Two stepper motors of a benchtop robot, each 56 mm square, are taken out through openings, one in the back of a 76 mm high aluminium beam and one in the steel floor, and this part closes either of them. Each opening is 58 mm wide and runs from a closed edge out to the end of its wall, 72 mm away on the beam; from that edge the M3 threads lie at −6 and +44 mm, 33.5 mm either side of the centre line, and the motor's middle is at +40. It bears no load, but the motor gets warm and needs air, fingers must stay out, and the floor is only 18 mm above the bench. The robot holds two, which makes 400 a year.

Only a flat cover is needed, so it is laser-cut from 1.5 mm aluminium sheet and anodised. It has no bends, which keeps it flat on the beam and clear of the bench.

It measures 83.5 × 76 mm. That matches the beam's height, laps 12 mm over the closed edge to reach the first pair of screws, and stops 0.5 mm short of the beam's end, so that it can't foul what is bolted there. Four M3 screws hold it, and 27.5 mm of sheet reach freely beyond the outer pair.

Six slots, 4 × 44 mm at 8 mm pitch, are centred on the motor. Together they open about 1,000 mm² for warm air, and 4 mm is too narrow for a finger. They are cut in the same pass as the outline.

CAD program (OpenSCAD, mm):

```openscad
// Motor hatch. The opening's closed edge is at x = 198, its centre line at y = 0 and the wall's outer face at z = -63; the screws' heads look toward -z.

$fn = 96;

BOTH = [-1, 1];
BASE_HALF = 270;
BEAM_HALF = 38;
BEAM_BACK = -63;
HATCH_FROM = 198;
X_MOTOR = 238;
CLEARANCE = 3.4;
GRIP = 1.5;
eps = 0.01;

function corners(dx, dy, x = 0, y = 0) =
    [for (i = BOTH, j = BOTH) [x + i * dx / 2, y + j * dy / 2]];

HATCH_SEATS = corners(50, 67, HATCH_FROM + 19);

module oblong(x0, x1, y0, y1, r) {
    translate([x0 + r, y0 + r])
        offset(r = r)
            square([x1 - x0 - 2 * r, y1 - y0 - 2 * r]);
}

// Through holes for these screws.
module clearance(seats) {
    for (p = seats)
        translate([p[0], p[1], BEAM_BACK - GRIP - eps])
            cylinder(d = CLEARANCE, h = GRIP + 2 * eps);
}

module slot(length, width) {
    hull()
        for (j = BOTH)
            translate([0, j * (length - width) / 2])
                circle(d = width);
}

module hatch() {
    difference() {
        translate([0, 0, BEAM_BACK - GRIP])
            linear_extrude(GRIP)
                oblong(HATCH_FROM - 12, BASE_HALF - 0.5, -BEAM_HALF, BEAM_HALF, 2);
        clearance(HATCH_SEATS);
        translate([X_MOTOR, 0, BEAM_BACK - GRIP - eps])
            linear_extrude(GRIP + 2 * eps)
                for (i = [0:5])
                    translate([(i - 2.5) * 8, 0])
                        slot(44, 4);
    }
}

hatch();
```
